At a quadcopter's tail an upright panel closes the body, supports a 19 mm wide antenna holder and guides the antenna lead. Heights run from the top of the 4 mm floor plate: the floor has a slot 13.8 x 1.8 mm with round ends on the centre line, the holder's bearing face is at 19 mm, in a groove 1.9 mm wide whose walls reach 4 mm down both faces of the panel except across the middle 9.6 mm, which is open, the roof's upper face is at 24 mm just ahead of the panel, and the lead leaves the video unit at about 14 mm and needs a grommet for a 6 mm hole in 1.5 mm sheet. The roof presses the holder down, the craft gets knocked about in crashes, and 500 panels a year are wanted.

The grommet asks for 1.5 mm sheet, and the floor slot accepts it with 0.3 mm of play, so I rout the panel from 1.5 mm 7075-T6.

It needs no screws. A 12 mm tab drops through the floor, the shoulders rest on top, and the holder above keeps it down and, with its groove, upright. The upper edge is a saddle at 19 mm between two horns. The saddle is 19.4 mm wide, so the holder sits between the horns with 0.2 mm on each side. The horns rise to 24 mm, level with the roof's upper face.

A router leaves rounded inside corners that would hold the shoulders and the holder off their seats. Small reliefs of 0.8 mm radius at the tab and the saddle remove them. The lead hole is at 13.5 mm, nearly in line with the video unit's outlet, and a 9 mm grommet flange still clears the saddle by 1 mm and, in the opening between the groove's walls, has 0.3 mm on each side.

CAD program (build123d, mm):

```python
"""Antenna plate. Lies flat, with x upward in the craft; the floor plate's top is at x = 7."""

from build123d import *

SIDES = (1, -1)
FOOT_T = 3
MAIN_T, TOP_T, BAY_H = 4, 2, 22
DECK_Z = FOOT_T + MAIN_T
ROOF_Z = DECK_Z + BAY_H
TOP_Z = ROOF_Z + TOP_T
ANTENNA_PLATE_T = 1.5
ANTENNA_PLATE_HALF = 15.3
ANTENNA_TAB = 12
SADDLE_Z, COAX_Z, COAX_HOLE = 26, 20.5, 6
MOUNT_HALF = 9.5
PRINT_PLAY = 0.2


def rounded(corners):
    """A polygon from (x, y, corner radius), anticlockwise."""
    with BuildSketch() as shape:
        Polygon(*[c[:2] for c in corners], align=None)
        for x, y, radius in corners:
            if radius:
                fillet(shape.vertices().sort_by_distance((x, y, 0))[0], radius)
    return shape.sketch


def both_sides(half):
    """The corners of a symmetric outline from those of its +y half, listed from +x to -x."""
    return half + [(x, -y, r) for x, y, r in reversed(half)]


saddle = MOUNT_HALF + PRINT_PLAY
rim = both_sides([
    (SADDLE_Z, saddle, 0), (TOP_Z, saddle, 0.8), (TOP_Z, ANTENNA_PLATE_HALF, 0.8), (DECK_Z, ANTENNA_PLATE_HALF - 3, 1),
    (DECK_Z, ANTENNA_TAB / 2, 0), (FOOT_T, ANTENNA_TAB / 2, 0.8)])
with BuildPart() as plate:
    with BuildSketch():
        add(rounded(rim))
        with Locations(*[(z, s * y) for z, y in ((DECK_Z, ANTENNA_TAB / 2 + 0.8), (SADDLE_Z, saddle - 0.8)) for s in SIDES]):  # lets shoulders and mount seat
            Circle(0.8, mode=Mode.SUBTRACT)
    extrude(amount=ANTENNA_PLATE_T)
    with Locations((COAX_Z, 0)):
        Hole(COAX_HOLE / 2)

result = plate.part
```
